The lid of a steam steriliser is built round one ring, which closes on the vessel's gasket and joins the lid's dome to its lock. Heights are above the vessel's rim with the lid shut; radii are from its axis.

- Gasket: its groove runs from radius 243 to 254. Its lip, at radius 231, stands 6.4 mm high when free and must be bent down 2.4 mm. Its body is 3.6 mm high.
- Dome: 4 mm thick 316L, joined steam-tight. Its edge leans, from radius 193 at height 6.9 to radius 194 at height 10.7.
- Lock: four guides stand on the ring at height 24, from radius 209 to 253. Upright ribs join them.
- Four fixed lugs, two at the front and two at the rear, each 45° off the line to the hinge, have their inner faces at radius 257 and their tops at height 63; the lid must pass between them as it swings up on its hinge, whose axis lies 290 mm behind the vessel's, at height 37.
- Steam at up to 138 °C. The safety valve opens at 2.7 bar, which lifts the lid with 50 kN; the guides hold it.
- Yearly need: 300.

The ring must give the gasket a flat face and the welded parts a firm base. It touches steam and takes many welds, so it is 316L, turned from a rolled ring and electropolished after welding.

Its underside lies 4 mm above the rim. That bends the gasket's lip by the required 2.4 mm and stays 0.4 mm off the gasket's body. The guides stand at height 24, which makes the ring 20 mm thick. Welding will pull it out of flat, so 1 mm is left on the underside and the sealing face is machined afterwards.

The outside is 508 mm across: it reaches over the gasket's groove and clears the lugs by 3 mm when shut. Its edge starts 31 mm below the hinge, so on the way up it swings out by 0.7 mm towards the front lugs and passes them with 2.3 mm to spare. The rear lugs are tighter: the ring's upper edge starts 13 mm below the hinge and swings back once it is above it. At the tops of these lugs, 26 mm above the hinge, it has come 1.6 mm nearer to them and passes with 1.4 mm to spare. Its lower edge has a 2 mm chamfer.

Inside, the bore is 389 mm at the top and 386 mm at the bottom. A cone joins the two at the slant of the dome's edge. The dome drops in from above and rests on this cone, which centres it and sets its height for welding. Its edge is 388 mm across: a bore just as wide above the cone would leave it no play on its way down, and 389 mm gives it 0.5 mm all round.

CAD program (build123d, mm):

```python
"""Lid ring. Its underside is z = 0, 4 mm above the vessel's rim; LID_Z and DOME_TOP are heights above the floor."""

from math import asin, cos, degrees, radians, sin, sqrt
from build123d import *

FLAT_R = 25
LID_Z, RING_D, RING_BORE, RING_T = 1037, 508, 388, 20  # the bore is measured at the dome's upper edge
DOME_RISE, DOME_TOP, DOME_T = 24, 1068, 4  # thickness


def polar(r, angle):
    return r * cos(radians(angle)), r * sin(radians(angle))


def turned(*outline):
    """A solid about z from its outline of (r, z)."""
    with BuildPart() as body:
        with BuildSketch(Plane.XZ):
            with BuildLine():
                Polyline(*outline, close=True)
            make_face()
        revolve()
    return body.part


def dome_line(out):
    """The lid dome's section, crown down, from its middle to its rim."""
    rim = RING_BORE / 2
    radius = (rim**2 - FLAT_R**2) / (2 * DOME_RISE)
    centre = sqrt(radius**2 - FLAT_R**2)
    flat = (sqrt((radius + out) ** 2 - (centre + out) ** 2), -out)
    with BuildLine() as line:
        Line((0, -out), flat)
        RadiusArc(flat, Vector(*polar(radius + out, degrees(asin(rim / (radius + DOME_T))) - 90)) + (0, centre), -radius - out)
    return line.wire()


SEAT = [(edge.X, DOME_TOP - DOME_T - edge.Y - LID_Z) for edge in (dome_line(1.5 * DOME_T) @ 1, dome_line(0) @ 1)]  # the dome's edge lies on this cone, which widens above it to give play
RING = ((SEAT[0][0], RING_T), *SEAT, (SEAT[1][0], 0), (RING_D / 2 - 2, 0), (RING_D / 2, 2), (RING_D / 2, RING_T))

result = turned(*RING)
```
